- Carries the idler pulley's pin of a toothed belt drive, and slides to tension the belt.
- Datum: the pin's axis, and the inside face of the housing wall.
- Housing: a way 2 mm deep and 16.2 mm wide, with 4.5 mm corner radii, from 31 mm left to 9.5 mm right of the axis. 4 mm of aluminium remain behind it, which may be slotted for fixings and is reached from behind.
- Pin: an M4 stud 5.8 mm long. Its collar must seat 4 mm in front of the wall.
- Belt: pulls to the right, up to 180 N, 10.75 mm in front of the collar's seat.
- Adjustment: 1.5 mm each way, then locked.
- Pulley flanges: 22 mm across, round the axis.
- 60 a year, cleanroom.

The belt pulls in front of the plate, so it tries to press the plate's right end into the way and lift its left end out. Both M3 screws therefore sit on the left, 14.5 and 25.5 mm from the pin, where they hold the tail down. They come from behind through slots in the wall.

At about 1 kN each and a friction of 0.15, they hold some 300 N against sliding; the belt pulls 180 N.

The plate is 6 mm thick: 2 mm in the way and 4 mm proud. That gives the M3 screws and the pin's M4 stud their thread in solid metal, and 304 stands repeated tensioning better than aluminium threads, provided that the stainless M3 screws don't run in it dry, or they can gall and seize. Their threads get a little cleanroom grease, which is kept off the clamped faces. It is milled 37.5 x 16 mm, so it has 0.2 mm of side play and 1.5 mm of travel each way. The corners have the way's own 4.5 mm radius.

The part in build123d (millimetres):

```python
"""Idler plate. The origin is on the pin's axis, at the floor of the way, 2 mm behind the wall's inside face; +Y, here BACK, points out of the way, which the brief calls in front."""

import math
from functools import cache
from typing import NamedTuple
from build123d import *

FRONT, BACK = Vector(0, -1, 0), Vector(0, 1, 0)
LEFT, RIGHT = Vector(-1, 0, 0), Vector(1, 0, 0)
ZERO = Vector(0, 0, 0)
CUT = Mode.SUBTRACT
CAP = "ISO4762"
PITCH = {2: 0.4, 2.5: 0.45, 3: 0.5, 4: 0.7, 5: 0.8, 6: 1, 10: 1}
WASHER = {3: (3.2, 7, 0.5), 4: (4.3, 9, 0.8), 5: (5.3, 10, 1), 6: (6.4, 12, 1.6)}
STUD_SHORT = 0.2
MILLED_R = {8: 4.5, 12: 6.5}  # inside corners, by cutter


class Screws(NamedTuple):
    """A set of like screws. seats: where heads or washers bear; out: the way the heads face; grip: from there to the tapped piece."""

    kind: str
    m: float
    length: float
    out: Vector
    seats: list
    grip: float
    washer: bool = False

    @property
    def lift(self):
        return WASHER[self.m][2] if self.washer else 0


def facing(way, points):
    """A place at each point, with its z along way."""
    return [Location(Plane(Vector(p), x_dir=BACK if abs(way.X) > 0.99 else RIGHT - way * way.X, z_dir=way)) for p in points]


def moved(points, by):
    return [Vector(p) + by for p in points]


LOWER_AT = Vector(0, 5, 101.5)
BODY_WALL = 6
INSIDE_Y = LOWER_AT.Y + BODY_WALL
MOTOR_AT = Vector(150, LOWER_AT.Y, 147)
MODULE = 0.5
PINION_TEETH = 28
WHEEL_TEETH = 70
IDLER_PLATE_XS = (-29.5, 8)
IDLER_PLATE_H = 16
IDLER_PLATE_T = 6
IDLER_SUNK = 2
IDLER_COLLAR = 2
GEAR_PIN = (BODY_WALL - STUD_SHORT, IDLER_PLATE_T - IDLER_SUNK + IDLER_COLLAR)
DRIVE_AT = Vector(MOTOR_AT.X - MODULE * (PINION_TEETH + WHEEL_TEETH) / 2, INSIDE_Y + GEAR_PIN[1], MOTOR_AT.Z)
SLIDE_SPAN = 270  # a belt of 600
IDLER_AT = DRIVE_AT + LEFT * SLIDE_SPAN
IDLER_PLATE_AT = Vector(IDLER_AT.X, INSIDE_Y - IDLER_SUNK, IDLER_AT.Z)
IDLER_SCREWS = Screws(CAP, 3, 10, FRONT, [(x, LOWER_AT.Y, MOTOR_AT.Z) for x in (-170, -159)], BODY_WALL - IDLER_SUNK, True)


def span(size, middle=0):
    return middle - size / 2, middle + size / 2


def disc(d, z0, z1, mode=Mode.ADD):
    with Locations((0, 0, (z0 + z1) / 2)):
        Cylinder(d / 2, abs(z1 - z0), mode=mode)


def outline(corners, plane=Plane.XY):
    """A sketch through corners (u, v) or (u, v, radius)."""
    clockwise = sum(a[0] * b[1] - a[1] * b[0] for a, b in zip(corners, corners[1:] + corners[:1])) < 0
    with BuildSketch(plane) as sketch:
        Polygon(*[c[:2] for c in (corners[::-1] if clockwise else corners)], align=None)
        for u, v, radius in (c for c in corners if len(c) > 2):
            fillet(sketch.vertices().sort_by_distance((u, v, 0))[0], radius)
    return sketch.sketch


def rounded(us, vs, radius):
    return [(us[0], vs[0], radius), (us[1], vs[0], radius), (us[1], vs[1], radius), (us[0], vs[1], radius)]


def along_y(corners, ys, mode=Mode.ADD):
    extrude(outline(corners, Plane.XZ.offset(-min(ys))), abs(ys[1] - ys[0]), dir=BACK, mode=mode)


def turned(profile, mode=Mode.ADD):
    revolve(outline(profile, Plane.XZ), Axis.Z, mode=mode)


@cache
def drill_shape(d, depth):
    with BuildPart() as tool:
        turned([(0, 0), (d / 2, 0), (d / 2, -depth), (0, -depth - 0.3 * d)])
    return tool.part


def bore(way, points, d, depth):
    """Flat-bottomed or through holes, from a face that looks along way."""
    with Locations(*facing(way, points)):
        disc(d, -depth, 0, CUT)


def drill(way, points, d, depth):
    with Locations(*facing(way, points)):
        add(drill_shape(d, depth), mode=CUT)


def tap(way, points, m, depth, through=False):
    bore(way, points, m, depth)
    if not through:
        drill(way, points, m - PITCH[m], depth + 2 * PITCH[m])


def take_screws(screws, origin, through=0):
    """Tapped holes for a set of screws: blind, or through a wall that thick."""
    depth = through or math.ceil(2 * (screws.length - screws.lift - screws.grip + 1.5 * PITCH[screws.m])) / 2
    tap(screws.out, moved(screws.seats, -origin - screws.out * screws.grip), screws.m, depth, bool(through))


with BuildPart() as plate:
    along_y(rounded(IDLER_PLATE_XS, span(IDLER_PLATE_H), MILLED_R[8]), (0, IDLER_PLATE_T))
    take_screws(IDLER_SCREWS, IDLER_PLATE_AT, IDLER_PLATE_T)
    tap(FRONT, [ZERO], 4, IDLER_PLATE_T, True)

result = plate.part
```
